- Holds a plastic wall panel under a horizontal sheet on a mobile robot. The panel goes on last and can be screwed only from outside.
- Datum: the corner where the panel's inner face meets the sheet's underside.
- Sheet: two M4 press-in nuts, 16 mm apart, 12 mm inward from the panel.
- Panel: 3 mm ABS, with a 5.5 mm hole for an M4 screw, 12 mm below the sheet and midway between the nuts. Its foot, 68 mm below the sheet, has a stop 1 mm behind it.
- Load: a knee against the panel, 100 N at one bracket.
- The panel comes off for service, so the joint is opened often.
- 1,200 a year.

Standard 20 x 20 x 3 mm steel angle already has the right shape, so the part is a 30 mm length, sawn, drilled and zinc plated. At 1,200 a year that needs no bending and no tool.

The upper leg has two 5 mm holes. The play lets the bracket be lined up with the panel, and two screws keep it from twisting when the panel's screw is tightened. The other leg is tapped M4 through its 3 mm, about four threads in steel, which stand repeated opening better than plastic would. No loose nut is needed behind the panel.

A knee low on the panel prises it over the leg's lower edge against its screw, so the lever is the knee's own depth below the sheet. At the panel's foot, 68 mm down, 100 N would make 6.8 N m if there were no stop. Across the two holes 20 mm of width is left, and the stress is 6,800 / 30 = 227 MPa, just under the 235 MPa at which mild steel yields. The stop takes most of such a push.

CAD program (FreeCAD, mm):

```python
"""Neck bracket, drawn upside down: the origin lies on the brief's datum, Z points down from the sheet and Y inward from the panel."""

import FreeCAD as App
import Part
from FreeCAD import Vector

X, Y, Z = Vector(1, 0, 0), Vector(0, 1, 0), Vector(0, 0, 1)

ANGLE_LEG, ANGLE_T, ANGLE_L, ANGLE_GAUGE, ANGLE_SCREWS = 20, 3, 30, 12, (-8, 8)  # the gauge runs from the corner to the holes' middles; the last pair places the sheet's screws along the length


def drill(shape, d, spots, way, depth):
    return shape.cut([Part.makeCylinder(d / 2, depth, Vector(*spot), way) for spot in spots])


profile = [
    (0, 0),
    (ANGLE_LEG, 0),
    (ANGLE_LEG, ANGLE_T),
    (ANGLE_T, ANGLE_T),
    (ANGLE_T, ANGLE_LEG),
    (0, ANGLE_LEG),
    (0, 0),
]
outline = Part.makePolygon([Vector(-ANGLE_L / 2, y, z) for y, z in profile])
bracket = Part.Face(outline).extrude(X * ANGLE_L)
bracket = drill(bracket, 5, [(x, ANGLE_GAUGE, 0) for x in ANGLE_SCREWS], Z, ANGLE_T)
bracket = drill(bracket, 4, [(0, 0, ANGLE_GAUGE)], Y, ANGLE_T)

result = bracket
Part.show(result)
```
